Design the lining for a safe's side wall; one design serves left and right. Heights are from the safe's underside, depths from its front face.

The steel wall is flat from 14 to 506 high, with bends beyond. The lining may run from 25 deep, where the door stop ends, to the back plate at 374. It must go in through the finished opening, 296 x 426 clear.

Two vertical steel strips, at depths 128 and 348, hold the shelf pins and are screwed to studs on the wall. The studs are 12 high with a 9.5 mm collar, at heights 215 and 471. The 5 mm pins reach 3.5 past the strips into the lining, at seven heights from 246.6 in steps of 32. The lining must not carry the shelves.

The works cuts wood-based panel and has no mineral board. 4,000 a year.

MDF faced with plastic on both sides is what the works can rout, so the board is a plain panel with through holes, cut in one setting. MDF burns, so it adds no fire rating.

It is 12 thick, the height of the studs. The strips then bear on the stud ends and lightly clamp the board, and shelf loads pass to the steel.

The height is 492, exactly the flat part of the wall, so the edges needn't be shaped to the bends. It still goes in: the opening's diagonal is 519. The length of 348 reaches the back plate and stays 1 clear of the door stop.

Four 11 mm holes pass the stud collars with 0.75 all round. Fourteen 7 mm holes give the 5 mm pins 1 mm all round, so a pin never bears on the board. All holes go right through, so the same board fits the other wall, with its other face to the room.

The model, in OpenSCAD:

```openscad
// Side board, lying flat. The origin is 200 deep and 260 high in the safe; x runs to the back and y up.

$fn = 96;

HEIGHT = 520;
DEPTH = 380;
MID = HEIGHT / 2;
WALL = 6;
WALL_R = 8;
BOARD = 12;
BOARD_Y = 26;
BOARD_L = DEPTH - WALL - BOARD_Y;
TAPPED_HOLE = 11;
SHELF_L = 244;
SHELF_Y = 116;
// 32 mm system holes
PEG_D = 5;
PEG_PITCH = 32;
PEG_COUNT = 7;
PEG_SPAN = 220;
PEG_PLAY = 0.2;
PEG_ROWS = [for (s = [-1, 1]) SHELF_Y + (SHELF_L + s * PEG_SPAN) / 2];
NOTCH_DEPTH = 4;
SHELF_Z = [245, 245 + 4 * PEG_PITCH];
PEG_RISE = NOTCH_DEPTH - PEG_D / 2;
PEG_HOLES = [for (k = [0 : PEG_COUNT - 1]) SHELF_Z[0] + PEG_RISE + PEG_PLAY / 2 + k * PEG_PITCH];
STRIP_Z = 343;
STRIP_SPAN = 256;
STRIP_SCREWS = [for (s = [-1, 1]) STRIP_Z + s * STRIP_SPAN / 2];

rows = [for (y = PEG_ROWS) y - BOARD_Y - BOARD_L / 2];

module holes(heights, d) {
    for (y = rows, z = heights)
        translate([y, z - MID])
            circle(d = d);
}

linear_extrude(BOARD)
    difference() {
        square([BOARD_L, HEIGHT - 2 * (WALL + WALL_R)], center = true);
        holes(PEG_HOLES, PEG_D + 2);
        holes(STRIP_SCREWS, TAPPED_HOLE);
    }
```
